The front of a microscope's cast column has a shallow hollow above the focus guide, left by the casting core. This part closes it.

- Datum: the guide's top end, its front face and the column's centre plane.
- The hollow is 45 mm wide and runs from 2 to 40 mm up, where the arm's beam begins.
- The column's sides are flat, 25 mm from the centre plane. Their front edges lie at least 1 mm behind the datum face.
- M2 threads enter both sides, 8.5 mm behind the datum face, 4.5 and 35 mm up.
- A cover on the guide ends at the datum height. Its outside is 52 mm wide and 1 mm in front of the datum face; the two should line up.
- The moving stage stays at least 7.4 mm in front of the datum face.
- No load beyond wiping with 70% ethanol.
- It must come off with a screwdriver.
- 4,000 a year.

The part only has to span a 45 mm hollow and carry no load, so a folded sheet does it without a tool of its own. I use 0.75 mm DC01 steel, laser-cut, bent twice into a U and painted black against wet wiping.

The U is 52 mm wide outside, in line with the cover below. The column is 50 mm wide, so a U of 1 mm sheet would have no room for paint or for the casting's and the bend's errors, and would have to be forced on, scraping the paint. With 0.75 mm sheet the inside is 52 - 2 x 0.75 = 50.5 mm wide, which leaves 0.25 mm a side; the screws then draw the sides in by about that much. The part starts 0.4 mm above that cover, so that the two don't touch, and ends at 40 mm, where the hollow does. Its front stands 1 mm out, which leaves at least 6.4 mm to the stage.

The bends have a 1.25 mm inside radius, which makes 2 mm outside, as on the cover below. They end 1 mm behind the datum face. The column's edges lie at least that far back, so they don't foul them.

The sides reach back 12 mm behind the datum face. That puts the four screw holes more than 6 mm from the bends, where bending doesn't pull them out of shape. At 2.4 mm they give M2 screws 0.2 mm all round for the casting's and the bend's errors.

The part in OpenSCAD (millimetres):

```openscad
// Upper cover. X points forward and Z up. The datum lies at x = -99 (the guide's
// front face), y = 0 (the column's centre plane) and z = 199 (the guide's top end).

$fn = 96;

eps = 0.01;

ARM_HALF = 25;
COLUMN_FRONT = -99;
SEAT_X = -111;
THROAT_Z = 239;
GUIDE_TOP = 199;
COVER_OUT = 1;  // from the datum face and the column's sides to the cover's outside
COVER_T = 0.75;  // thinner than COVER_OUT, so that the U slides over the painted column
COVER_SCREW_X = -107.5;
UPPER_SCREW_Z = [203.5, 234];
SCREW_HOLE_D = 2.4;

// A rectangle from back to front, with its two front corners rounded.
module outline(back, front, half, r) {
    hull() {
        translate([back, -half])
            square([1, 2 * half]);
        for (s = [1, -1])
            translate([front - r, s * (half - r)])
                circle(r);
    }
}

module cover(z0, z1, screw_z) {
    t = COVER_T;
    out = COVER_OUT;
    web = COLUMN_FRONT;
    difference() {
        translate([0, 0, z0])
            linear_extrude(z1 - z0)
                difference() {
                    outline(SEAT_X, web + out, ARM_HALF + out, 2 * out);
                    outline(SEAT_X - eps, web + out - t, ARM_HALF + out - t, 2 * out - t);
                }
        // Screw holes, each through both side walls
        for (z = screw_z)
            translate([COVER_SCREW_X, 0, z])
                rotate([90, 0, 0])
                    cylinder(d = SCREW_HOLE_D, h = 2 * (ARM_HALF + out + eps), center = true);
    }
}

cover(GUIDE_TOP + 0.4, THROAT_Z, UPPER_SCREW_Z);
```
